Between the two servos of a robot's pan-tilt camera head sits this link; ten a year, for dry rooms. Below it is the pan servo's disc, 20 mm across with four M3 threads on a 14 mm circle, whose face is the datum. The disc lies 0.5 mm deep in a 21 mm hole of a fixed roof, over which the link must turn freely. Above, the tilt servo stands with its tail down and its axis level, crossing the pan axis 42 mm up. Its case is 31 mm along that axis and 24.7 mm wide, ends 35 mm below the axis, and has M2 holes 29 mm below it, 20.5 apart, in both end faces. Its sockets, from 13.5 to 18.5 mm below the axis, must stay open. It can put 1.0 N m into the link, and 2.9 at stall.

A cup suits a servo that stands on its tail: walls on four sides surround it, and two M2 screws through one wall keep the case down. The screws also take the tilt torque, since they have 0.15 mm of play all round in their holes, and the case 0.3 mm in the pocket. At stall each sees 2.9 / 0.0205 = 141 N, or 35 MPa on the 2 mm wall. Laser-sintered PA12, with a tensile strength of about 48 MPa, carries that for the 2 s until the servo cuts out. Should a hole give, the pocket stops the case. The pocket needs no machining.

The heights follow from the neighbours. The floor of the pocket is 6.7 mm up, 0.3 mm under the servo's tail. That depth also hides the four disc screws, whose heads bear on 3 mm. The rim ends at 21 mm, below the sockets, which start at 23.5.

The body is wider than the hole in the roof, so it stands on a 20 mm foot, 1.5 mm high. The foot reaches down to the disc, and the body turns 1 mm clear of the roof. The pocket has 0.3 mm of room on each side, but none at the screwed wall, where the case should lie flat.

CAD program (build123d, mm):

```python
"""Pan bracket."""

import math
from functools import cache
from build123d import *

FIT = 0.3
SKIN = 2.5
LEAD = 0.4  # lead-in chamfer
M2_CLEAR = 2.3
M3_CLEAR = 3.3
M3_HEAD = 6.1
SERVO_TAIL = 35
SERVO_HALF_W = 12.35
SERVO_HALF_H = 15.5
SERVO_SCREW_FAR = 29
SERVO_SCREW_Y = 10.25
DISC_D = 20
DISC_CIRCLE = 14
DISC_GRIP, CASE_GRIP = 3, 2  # wall under a disc screw and under a case screw
POCKET_HALF = SERVO_HALF_W + FIT
TILT_HEIGHT = 42
CUP_FOOT = 1.5
CUP_RIM = 21
CUT = Mode.SUBTRACT
STANDING = (Align.CENTER, Align.CENTER, Align.MIN)
X, Y, Z = Vector(1, 0, 0), Vector(0, 1, 0), Vector(0, 0, 1)
SIGNS = (-1, 1)


def both(half, middle=0):
    return (middle - half, middle + half)


def circle_of(count, d, start=0):
    return [(d / 2 * math.cos(a), d / 2 * math.sin(a)) for a in (math.radians(start + 360 * k / count) for k in range(count))]


def block(x, y, z, mode=Mode.ADD):
    with Locations((min(x), min(y), min(z))):
        Box(*(abs(b - a) for a, b in (x, y, z)), align=Align.MIN, mode=mode)


def posts(spots, way, d, length, mode=Mode.ADD):
    with Locations(*[Plane(spot, z_dir=way) for spot in spots]):
        Cylinder(d / 2, length, align=STANDING, mode=mode)


def holes(spots, way, d, depth, lead=0):
    posts(spots, way, d, depth, CUT)
    if lead:
        with Locations(*[Plane(spot, z_dir=way) for spot in spots]):
            Cone(d / 2 + lead, d / 2, lead, align=STANDING, mode=CUT)


def pocket(x, y, z, mouth):
    """A square pocket that opens toward mouth, with a lead-in."""
    block(x, y, z, CUT)
    low, high = (Vector(*(end(span) for span in (x, y, z))) for end in (min, max))
    plane = Plane((low + high) / 2 + mouth * abs((high - low).dot(mouth)) / 2, x_dir=X, z_dir=-mouth)
    w, h = (abs((high - low).dot(way)) + 2 * LEAD for way in (plane.x_dir, plane.y_dir))
    extrude(plane * outline(corners_in_turn(w, h)), LEAD, dir=-mouth, taper=45, mode=CUT)


def screw_holes(seats, way, clear, grip, head, room):
    """Clearance holes that run along way from the seats of the heads, and counterbores back from there."""
    holes(seats, way, clear, grip)
    holes(seats, -way, head, room)


def outline(points, radius=0):
    with BuildSketch(mode=Mode.PRIVATE) as sketch:
        Polygon(*points, align=None)
        if radius:
            fillet(sketch.vertices(), radius)
    return sketch.sketch


def prism(axis, span, section, mode=Mode.ADD):
    """A section, drawn in (y, z), (x, z) or (x, y), extruded along the third axis."""
    plane = {"x": Plane.YZ.offset(min(span)), "y": Plane.XZ.offset(-max(span)), "z": Plane.XY.offset(min(span))}[axis]
    extrude(plane * section, abs(span[1] - span[0]), dir=plane.z_dir, mode=mode)


def corners_in_turn(w, h):
    return [(-w / 2, -h / 2), (w / 2, -h / 2), (w / 2, h / 2), (-w / 2, h / 2)]


def rounded(a, b, radius):
    return Pos(sum(a) / 2, sum(b) / 2) * outline(corners_in_turn(abs(a[1] - a[0]), abs(b[1] - b[0])), radius)


DISC_SCREWS = circle_of(4, DISC_CIRCLE, 45)


def disc_holes(face, way, thickness, centre=3):
    """Four counterbored holes and the centre hole, in a floor that lies on a servo disc at face."""
    plane = Plane(face, x_dir=Y if abs(way.X) else X, z_dir=way)
    screw_holes([plane.from_local_coords((a, b, DISC_GRIP)) for a, b in DISC_SCREWS], -way, M3_CLEAR, DISC_GRIP, M3_HEAD, thickness)
    holes([face], way, centre, thickness)


@cache
def make_pan_bracket():
    # A cup on the pan disc that holds the tilt servo upright
    floor = TILT_HEIGHT - SERVO_TAIL - FIT
    with BuildPart() as cup:
        posts([(0, 0, 0)], Z, DISC_D, CUP_FOOT)
        prism("z", (CUP_FOOT, CUP_RIM), rounded((-SERVO_HALF_H - FIT - SKIN, SERVO_HALF_H + CASE_GRIP), both(POCKET_HALF + SKIN), 2))
        pocket((-SERVO_HALF_H - FIT, SERVO_HALF_H), both(POCKET_HALF), (floor, CUP_RIM), Z)
        disc_holes((0, 0, 0), Z, floor)
        holes([(SERVO_HALF_H, s * SERVO_SCREW_Y, TILT_HEIGHT - SERVO_SCREW_FAR) for s in SIGNS], X, M2_CLEAR, CASE_GRIP)
    return cup.part


result = make_pan_bracket()
```
